In each pole of a contactor, an M5 bolt clamps a stack between two steel side plates. It passes through a live copper tube, and this part insulates it from that tube.

Positions count from the left plate's inner face:
- The right plate's inner face is at 30 mm.
- The copper tube has a 10 mm bore and lies from 8 to 24 mm.
- Moulded collars with a 7.8 mm bore surround the bolt from 0 to 10.5 mm and from 21.5 to 30 mm. Between them the bolt faces bare copper.
- The bolt's clamping force must pass through the collars and the pieces between them, not through this part.
- The voltage is 380 V. Any leakage path beneath a collar must be at least 7 mm long.
- A copper strap in the stack carries 160 A in 40 °C air, and arcs burn close by.
- 36,000 are needed a year.

The part has to cover a bolt inside live copper without taking any of the clamping force. A plain tube does that, so I saw it from wound glass-epoxy tube. It needs no mould, and it does not melt beside hot copper.

The bore is 5.2 mm, to slide over the M5 bolt. The outside is 7.6 mm, which leaves 0.1 mm all round in the collars. The wall is then 1.2 mm, nearly all the room there is.

The length is 29 mm between plates 30 mm apart. A full-length sleeve could take the bolt's force before the collars are tight. The missing millimetre does not open the insulation: even pushed fully to the left, the sleeve reaches 29 - 21.5 = 7.5 mm into the shorter collar.

CAD program (FreeCAD, mm):

```python
"""Front sleeve."""

import FreeCAD as App
import Part
from FreeCAD import Vector

CHEEK_X = 15
SLEEVE_D = 7.6

FRONT_SLEEVE = 2 * CHEEK_X - 1
length = FRONT_SLEEVE
outer = SLEEVE_D
bore = 5.2

result = Part.makeCylinder(outer / 2, length).cut(Part.makeCylinder(bore / 2, length))
Part.show(result)
```
